- Two of these stand on a mower's steel cutter housing at each lifting point and hold a pin between them.
- Datum: the pin's centre, an M8 bolt. The housing's flat top is 22 mm below.
- A hanger, 8 mm thick, turns on a 10 mm long bush between the pair. The bush is clamped against their inner faces.
- The hanger leans up to 17° to one side and 10° to the other.
- Worst load on each lug: 950 N along the hanger, upward.
- Vibration from the engine on the same housing; wet clippings collect here.
- Quantity: 2,400 a year.

The pull is mostly upward, with a sideways part when the hanger leans: 950 x sin 17° = 280 N, acting 22 mm above the housing. A foot wider than the head answers both. The lug is 48 mm wide where it is welded and tapers to 22 mm at the top.

It is laser-cut from 6 mm S235, which welds directly to the housing. At the pin 139 mm² of steel remains, so the stress is about 7 MPa. The sideways pull adds under 3 MPa at the foot. The long weld matters more than the plate, because the engine shakes it.

The hole is 8.5 mm, close enough to keep the pair in line when the bolt clamps the bush. The top stands 13 mm above the pin and has 10 mm corner radii.

The part in FreeCAD (millimetres):

```python
"""Deck lug."""

import FreeCAD as App
import Part
from FreeCAD import Vector

CLEAR = {3: 3.4, 4: 4.5, 5: 5.5, 6: 6.6, 8: 9, 10: 11, 12: 13, 16: 17.5, 20: 20.5}  # clearance holes
PLATE = 6
TIP_EYE = 13
HANGER_BOLT = 8
LUG_RISE = 22

x0 = -PLATE / 2
outline = Part.makePolygon([
    Vector(x0, -24, -LUG_RISE),
    Vector(x0, 24, -LUG_RISE),
    Vector(x0, 11, TIP_EYE),
    Vector(x0, -11, TIP_EYE),
    Vector(x0, -24, -LUG_RISE),
])
lug = Part.Face(outline).extrude(Vector(PLATE, 0, 0))

top_corners = [
    e for e in lug.Edges
    if abs(e.CenterOfMass.x) < 0.01 and e.CenterOfMass.z > TIP_EYE - 0.01
]
lug = lug.makeFillet(10, top_corners)

hole = Part.makeCylinder(
    CLEAR[HANGER_BOLT] / 2 - 0.25, PLATE + 2, Vector(x0 - 1, 0, 0), Vector(1, 0, 0)
)
lug = lug.cut(hole)

result = lug
Part.show(result)
```
